Heaters, valves and live terminals stand behind this removable wall. It also carries the supply unions. Positions are from the middle of its foot, seen from the front; 150 a year.

- Opening: 451 wide, 463.5 high, between plastic walls, base and roof.
- Screws of 4.2 from above into the base at x = 0 and ±135, and M4 screws through the side walls at heights 220 and 430, all 15 ahead of the outer face.
- Unions: neck 30 at (178.1, 295.3), neck 22 at (-190, 81.7), neck 16 at (96, 59.1). Their nuts are tightened against the panel.
- Two clips for a 160 g filter: screws of 4.2 at x = -100 and -40, heights 327.6 and 367.6.
- An M4 press-in earth stud at (30, 22).
- Warm air must get out; fingers must not get in.

The wall must be earthed, stay flat while union nuts are tightened, and not rust if a union weeps. I cut it by laser from 2 mm stainless 304 and fold it on three sides.

The lips at foot and sides are 24 deep. They stiffen the sheet and put the fixing holes, 15 from the outer face, 9 mm from the lip's edge. The foot lip is 438 wide and the side lips start 6 up, so the bends do not collide in the corners. The height of 462.5 leaves 1 mm under the roof. The width of 450 leaves 0.5 a side: at 451, the whole opening, a fold a few tenths out would jam the panel between the walls.

Side holes are 5.4 for M4 clinch nuts, since the screws come from outside and nobody can hold a nut within. The nuts must be harder than this sheet. Union holes have 0.5 of play.

Twelve slots of 70 x 5 low down and twelve near the top let air rise through. Five millimetres is too narrow for a finger.

The part in CadQuery (millimetres):

```python
"""Rear panel. z = 0 is its outer face, y = 0 its foot."""

from math import cos, radians, sin
import cadquery as cq

SIDES = (-1, 1)
TAPPER_CLEAR = 4.8


def polar(radius, angle, about=(0, 0)):
    return (about[0] + radius * cos(radians(angle)), about[1] + radius * sin(radians(angle)))


DECK_TOP = 905
TILT = 10
FACE_FOOT, BOWL_UP = (0, 42.5, 932.5), 247.5
HEAD = cq.Location(FACE_FOOT, (1, 0, 0), 90 - TILT) * cq.Location((0, BOWL_UP, 0))
BASE_T = 25
HEAD_TOP = 1403
BASE_TOP = DECK_TOP + BASE_T
SHROUD_T = 9.5
SHROUD_IN = 225.5
REAR_T = 2
REAR_LIP = 24
REAR_FOOT_X, REAR_SIDE_Z = (-135, 0, 135), (1150, 1360)
BOWL_R = 192
BOWL_T = 2.5
BOWL_DEEP, BOWL_BACK_T = 316, 6
LUG_LONG = 14
RINSE_ANGLE = 32
MANIFOLD_H = 28
GASKET_GAP = 1.5
MANIFOLD_R = BOWL_R + BOWL_T + GASKET_GAP + MANIFOLD_H / 2
BULK_FRONT = -BOWL_DEEP - BOWL_BACK_T - LUG_LONG
BULK_T = 12
BULK_REAR = BULK_FRONT - BULK_T
BLOCK_W = 64
BLOCK_H = 60
INLET_DEEP = 39
VALVE_FACE = BULK_REAR - BLOCK_H
RINSE_PORT = polar(MANIFOLD_R, RINSE_ANGLE)
VALVE_AT = (RINSE_PORT[0], -10)
ELBOW_REACH = (25, 45)
GAS_AT = (52, 190)
FILTER_Z = -494
FILTER_X = -70
FILTER_CLIPS = (-100, -40)
CLIP_SCREWS = 20
GAS_UNION = (-190, -80)
WATER_CORNER, WATER_RISE = -489, 200  # where the water tube turns upward, and its rise from there to the height of its union
WATER_NECK, GAS_NECK, RETURN_NECK = 30, 22, 16  # threads of the bulkhead unions
RETURN_CORNER = (96, -125)  # where the water return tube turns toward its union
PANEL_EARTH = (30, 22)


def head(x, y, z=0):
    """A point of the head's frame, in the product's."""
    return cq.Vector(*(HEAD * cq.Location((x, y, z))).toTuple()[0])


WATER_Y = VALVE_AT[1] - BLOCK_W / 2 - ELBOW_REACH[0]
WATER_BEND = head(VALVE_AT[0], WATER_Y, WATER_CORNER)
WATER_IN, GAS_INLET = WATER_BEND + cq.Vector(0, 0, WATER_RISE), head(*GAS_UNION, FILTER_Z)
WATER_OUT = head(*RETURN_CORNER, VALVE_FACE + INLET_DEEP)
FILTER_MID = head(FILTER_X, GAS_AT[1], FILTER_Z)


def flange(workplane, width, leg, t):
    """A right-angled bend, inner radius t, at the outer corner's middle. The web runs off along x and ends 3 t short of the corner."""
    return (
        workplane.moveTo(3 * t, 0)
        .lineTo(3 * t, t)
        .lineTo(2 * t, t)
        .tangentArcPoint((t, 2 * t), relative=False)
        .lineTo(t, leg)
        .lineTo(0, leg)
        .lineTo(0, 2 * t)
        .tangentArcPoint((2 * t, 0), relative=False)
        .close()
        .extrude(width / 2, both=True)
    )


half, high, t = SHROUD_IN - 0.5, HEAD_TOP - SHROUD_T - BASE_TOP - 1, REAR_T  # play of 0.5 at each side wall, and 1 under the roof
XY, XZ, YZ = cq.Workplane("XY"), cq.Workplane("XZ"), cq.Workplane("YZ", origin=(-half, 0, 0))

web = cq.Workplane("XY").box(2 * half - 6 * t, high - 3 * t, t, centered=(True, False, False)).translate((0, 3 * t, 0))
foot = flange(cq.Workplane("YZ"), 2 * half - 6 * t, REAR_LIP, t)
side = flange(cq.Workplane("XZ", origin=(-half, (high + 3 * t) / 2, 0)), high - 3 * t, REAR_LIP, t)
part = web.union(foot).union(side).union(side.mirror("YZ"))

part = part.copyWorkplane(XZ).pushPoints([(x, 15) for x in REAR_FOOT_X]).circle(TAPPER_CLEAR / 2).cutBlind(-t)
part = part.copyWorkplane(YZ).pushPoints([(z - BASE_TOP, 15) for z in REAR_SIDE_Z]).circle(5.4 / 2).cutBlind(2 * half)
for line, neck in ((WATER_IN, WATER_NECK), (GAS_INLET, GAS_NECK), (WATER_OUT, RETURN_NECK)):
    part = part.copyWorkplane(XY).pushPoints([(line.x, line.z - BASE_TOP)]).circle((neck + 0.5) / 2).cutBlind(t)
part = part.copyWorkplane(XY).pushPoints([PANEL_EARTH]).circle(4 / 2).cutBlind(t)
part = (
    part.copyWorkplane(XY)
    .pushPoints([(x, FILTER_MID.z - BASE_TOP + s * CLIP_SCREWS) for x in FILTER_CLIPS for s in SIDES])
    .circle(TAPPER_CLEAR / 2)
    .cutBlind(t)
)
for middle, columns, rows in (((-45, 84), 2, 6), ((0, high - 45), 3, 4)):
    part = part.copyWorkplane(XY).center(*middle).rarray(90, 14, columns, rows).slot2D(70, 5).cutBlind(t)

result = part
```
